In a bag sealer this soft face presses the film onto a heated ribbon. It is a wearing part that the user must change by hand, without tools. It is held by a straight bar, 222 mm long and 19 mm wide, whose underside has a groove: lips 1.5 mm thick and 8 mm apart, with a space 16 mm wide and 3 mm deep above them. From the bar's middle, the heated length runs from 102 mm ahead to 98 mm behind, and a metal hook stands up 111.4 mm behind. The jaw closes with 103 N, and the ribbon, under a thin PTFE cloth, peaks near 250 °C in pulses of up to 2.5 s. Yearly need: 50,000, plus spares.

Heat and softness together decide the material: silicone rubber, which stands short pulses through the cloth and evens out the 103 N, about 0.5 N per mm of length. One extruded section, cut to length, gives both the face and its fastening.

The face is 17 mm wide, slightly narrower than the bar, and 3.2 mm thick, so it can give where the film is creased.

Above it, a neck 8.2 mm wide is squeezed lightly between the lips. It ends in an arrow head 9.6 mm wide that tapers to 6.4 mm. The point finds the gap, the thumb pushes the barbs past the lips, and they catch by 0.8 mm on each side. Since the barbs are soft, the strip peels out again from one end.

It is as long as the bar but sits 1.5 mm forward of it. That leaves about 2 mm to the hook and still covers the heated length with more than 10 mm to spare at each end.

CAD program (CadQuery, mm):

```python
"""Pressure strip, as it sits in the bar.

X = 0 is the bar's middle, and -X is forward. Z = 0 lies 13 mm above the bar's underside.
"""

import cadquery as cq

BAR_L = 222
BAR_LOW = -13
BAR_FLOOR = -7
BAR_WALL = 1.5
LIP_GAP = 8
STRIP_GRIP = 0.2
STRIP_BARB = 0.8
STRIP_W, STRIP_T, STRIP_OVER = 17, 3.2, 1.5


def both_sides(half):
    return [*half, *[(-y, z) for y, z in reversed(half)]]


def strip_section():
    """The strip's foot is an arrow head that is thumbed in between the bar's lips and peeled out again."""
    neck, lips = (LIP_GAP + STRIP_GRIP) / 2, BAR_LOW + BAR_WALL
    return both_sides([
        (STRIP_W / 2, BAR_LOW - STRIP_T),
        (STRIP_W / 2, BAR_LOW),
        (neck, BAR_LOW),
        (neck, lips),
        (LIP_GAP / 2 + STRIP_BARB, lips),
        (LIP_GAP / 2 + STRIP_BARB, lips + 0.5),
        (LIP_GAP / 2 - STRIP_BARB, BAR_FLOOR - BAR_WALL),
    ])


strip = (
    cq.Workplane("YZ", origin=(-STRIP_OVER, 0, 0))  # set forward, clear of the ribbon's hook
    .polyline(strip_section())
    .close()
    .extrude(BAR_L / 2, both=True)
)

result = strip
```
